- Lets a hand screw clamp an instrument's swinging arm at any angle from 50° to 90°, to help the pin that fixes the angle.
- Datum: spindle axis, and the face of the frame's clamping boss.
- Spindle: Ø25, with a keyway 6 mm wide and 3 mm deep. On it the part is held between a Ø32 spacer, level with the boss face, and an M25 × 1.5 lock nut of Ø38.
- Clamp: M8 screw at radius 45 with a Ø16 washer, over a Ø20 boss. With the arm at 90° the screw lies on the keyway's radius; at 50° it lies 40° from it. On the other arm this is mirrored.
- Other stops end the swing 0.2° beyond 50° and 90°; the screw must not touch first.
- Room: a fixed Ø6 shoulder stands at radius 59.5.
- Load: up to 150 N × 240 mm = 36 N m about the spindle.
- Two per instrument, 60 a year. Dry, indoors.

A flat plate with a curved slot does this job, and 60 a year can be laser-cut from 3 mm stainless 304 without a tool. Being flat, it is simply turned over for the mirrored arm.

The slot is 9 mm wide for the M8 screw and runs 1° past each end of the swing, so the arm's own stops always meet first. A band from radius 35 to 55 surrounds it. That matches the Ø20 boss, gives the washer 3.5 mm to press on at each side, and stays 1.5 mm clear of the fixed shoulder.

A tab, 5.8 mm wide, reaches into the keyway and sets the slot's angle. It can't carry the load: 36 N m at 11 mm radius is about 3,300 N on a flank of 2.3 × 3 mm, or some 470 MPa, above what soft 304 bears. The lock nut's grip has to hold the torque, so the hub is Ø40 and supports the whole nut.

The model, in OpenSCAD:

```openscad
// Lock sector. Its tab places it, and the spindle nut, at 60 N m, clamps it fast. The lock screw clamps it to the frame's boss; the slot runs on past the arm's stops.

$fn = 96;

INCIDENCE = 50;
INCIDENCE_MAX = 90;
SWING = INCIDENCE_MAX - INCIDENCE;
MID_ANGLE = INCIDENCE + SWING / 2;
SPINDLE_D = 25;
SECTOR_T = 3;
SECTOR_R = 55;
SECTOR_SLOT = 9;
SECTOR_OVER = 1;
TAB_W = 6;
LOCK_R = 45;

function arc_points(r, start, size, steps = 48) =
    [for (i = [0:steps]) let (a = start + size * i / steps) r * [cos(a), sin(a)]];

// Round-ended slot of the given width along an arc about the origin
module slot_arc(r, start, size, width) {
    polygon(concat(
        arc_points(r + width / 2, start, size),
        arc_points(r - width / 2, start + size, -size)
    ));
    for (a = [start, start + size])
        rotate(a) translate([r, 0]) circle(d = width);
}

module lock_arc(width) {
    slot_arc(LOCK_R, INCIDENCE - SECTOR_OVER, SWING + 2 * SECTOR_OVER, width);
}

module blank() {
    width = 2 * (SECTOR_R - LOCK_R);
    difference() {
        union() {
            lock_arc(width);
            for (angle = [INCIDENCE, MID_ANGLE, INCIDENCE_MAX])
                rotate(angle) translate([0, -width / 2]) square([LOCK_R, width]);
            circle(20);
        }
        lock_arc(SECTOR_SLOT);
        circle(SPINDLE_D / 2 + 0.15);
    }
    translate([0, SPINDLE_D / 2 + 0.3])
        square([TAB_W - 0.2, TAB_W], center = true);
}

linear_extrude(SECTOR_T) blank();
```
